Inside a robot's elbow, a servo motor of 0.8 kg lies with its shaft level and drives a belt whose other pulley, seen from the shaft's end, sits 23.5 mm to the right of the shaft and 35 mm below it; this piece holds the motor and lets the belt be tightened. With the shaft and the motor's flange face as datum, the motor has a 40 mm frame, a 30 mm pilot and M4 screws on a 46 mm circle at 45°, put in from the motor's side, and the elbow offers a level ledge 13.9 mm above the shaft, from 36 to 71 mm to the right and from 9 to 27 mm behind the face, with M4 threads 44.5 and 59.5 mm to the right and 18 mm behind. The motor goes in from above; yearly need 400.

The motor needs an upright face and the ledge a level one, so I bend one piece of 4 mm steel S235. It is laser cut, tapped and zinc plated.

The upright plate is 41 mm square, just larger than the motor, with a 30.3 mm hole round the pilot. The screws come from the motor's side, so its M4 threads are cut in the sheet itself and no nuts are needed in front. An arm leads from the plate to the tab on the ledge.

The tab has two slots that let the motor slide 3 mm to each side. The belt runs at a slant, so this changes its centre distance from √(23.5² + 35.09²) = 42.23 mm to √(20.5² + 35.09²) = 40.64 mm at one end and √(26.5² + 35.09²) = 43.97 mm at the other: 1.6 mm closer or 1.7 mm farther apart. That is enough to hang the belt slack and then tighten it. Both screws are turned from above, the way the motor went in.

The model, in FreeCAD:

```python
"""J4 motor bracket. The origin lies on the motor's shaft, in its flange face. Seen from the shaft's end, x points right and y up; z points out along the shaft."""

import math

import FreeCAD as App
import Part
from FreeCAD import Vector

X, Y, Z = Vector(1, 0, 0), Vector(0, 1, 0), Vector(0, 0, 1)
J4_RISE = 35
CLEARANCE = {4: 4.5}


def polar(radius, angle):
    return radius * math.cos(math.radians(angle)), radius * math.sin(math.radians(angle))


def bolt_circle(count, d, start=0):
    return [polar(d / 2, start + 360 * k / count) for k in range(count)]


def outline(points):
    return Part.Face(Part.makePolygon(points + points[:1]))


def slot(width, travel, at):
    """A slot along x, square to y."""
    r, half = width / 2, travel / 2
    edges = [Part.LineSegment(at + Vector(-half, 0, -r), at + Vector(half, 0, -r)),
             Part.Arc(at + Vector(half, 0, -r), at + Vector(half + r, 0, 0), at + Vector(half, 0, r)),
             Part.LineSegment(at + Vector(half, 0, r), at + Vector(-half, 0, r)),
             Part.Arc(at + Vector(-half, 0, r), at + Vector(-half - r, 0, 0), at + Vector(-half, 0, -r))]
    return Part.Face(Part.Wire([edge.toShape() for edge in edges]))


# The 150 W motor
MOTOR_FRAME, MOTOR_PILOT, MOTOR_CIRCLE, MOTOR_SCREW = 40, 30, 46, 4


def belt_centres(pitch, teeth, driver, driven):
    """The distance between the pulleys of a timing belt stage."""
    r1, r2 = (n * pitch / (2 * math.pi) for n in (driver, driven))
    centres = teeth * pitch / 3
    for _ in range(20):
        a = math.asin((r1 - r2) / centres)
        centres = (teeth * pitch - r1 * (math.pi + 2 * a) - r2 * (math.pi - 2 * a)) / (2 * math.cos(a))
    return centres


J4_CENTRES = belt_centres(5, 40, 20, 26)
J4_MOTOR_Y, J4_MOTOR_X = -77, -23.5
J4_MOTOR_AT = (J4_MOTOR_X, J4_RISE + math.sqrt(J4_CENTRES ** 2 - J4_MOTOR_X ** 2))
J4_BRACKET_T, J4_LEDGE, J4_TAB = 4, 84, (13, 44, 24)
J4_TRAVEL = 3  # of the motor to each side, which moves the belt's centres 1.6 closer or 1.7 farther apart
J4_BRACKET_SCREWS = [(21, -59), (36, -59)]


def j4_bracket():
    """The belt is tightened by sliding the bracket in the slots of its tab."""
    t = J4_BRACKET_T
    half, edge = MOTOR_FRAME / 2 + 0.5, J4_LEDGE - J4_MOTOR_AT[1] - t
    x0, x1 = (x - J4_MOTOR_X for x in J4_TAB[:2])

    # The plate, whose lower right corner runs on into the arm
    plate = Part.makeBox(2 * half, 2 * half, t, Vector(-half, -half, 0))
    corners = [e for e in plate.Edges
               if abs(e.CenterOfMass.z - t / 2) < 0.01 and (e.CenterOfMass.x < 0 or e.CenterOfMass.y > 0)]
    plate = plate.makeFillet(4, corners)
    arm = outline([Vector(x, y, 0) for x, y in [
        (0, -half), (half + 8, -half), (x1, edge - 14), (x1, edge), (x0, edge), (x0, edge - 4), (0, edge - 4)]])
    plate = plate.fuse(arm.extrude(Z * t)).removeSplitter()

    # The tab bends toward -z from y = edge, with an inner radius of one thickness
    foot, c = -t - J4_TAB[2], math.sqrt(0.5)
    section = [
        Part.LineSegment(Vector(x0, edge, 0), Vector(x0, edge, t)),
        Part.Arc(Vector(x0, edge, t), Vector(x0, edge + 2 * t * c, -t + 2 * t * c), Vector(x0, edge + 2 * t, -t)),
        Part.LineSegment(Vector(x0, edge + 2 * t, -t), Vector(x0, edge + 2 * t, foot)),
        Part.LineSegment(Vector(x0, edge + 2 * t, foot), Vector(x0, edge + t, foot)),
        Part.LineSegment(Vector(x0, edge + t, foot), Vector(x0, edge + t, -t)),
        Part.Arc(Vector(x0, edge + t, -t), Vector(x0, edge + t * c, -t + t * c), Vector(x0, edge, 0))]
    tab = Part.Face(Part.Wire([e.toShape() for e in section])).extrude(X * (x1 - x0))
    bracket = plate.fuse(tab).removeSplitter()

    # Pilot bore, motor threads and slots
    cuts = [Part.makeCylinder(MOTOR_PILOT / 2 + 0.15, t + 2, Vector(0, 0, -1))]
    for x, y in bolt_circle(4, MOTOR_CIRCLE, 45):
        cuts.append(Part.makeCylinder(MOTOR_SCREW / 2, t + 2, Vector(x, y, -1)))
    for x, y in J4_BRACKET_SCREWS:
        at = Vector(x - J4_MOTOR_X, edge + t - 1, -t - (y - J4_MOTOR_Y - t))
        cuts.append(slot(CLEARANCE[4], 2 * J4_TRAVEL, at).extrude(Y * (t + 2)))
    return bracket.cut(cuts)


result = j4_bracket()
Part.show(result)
```
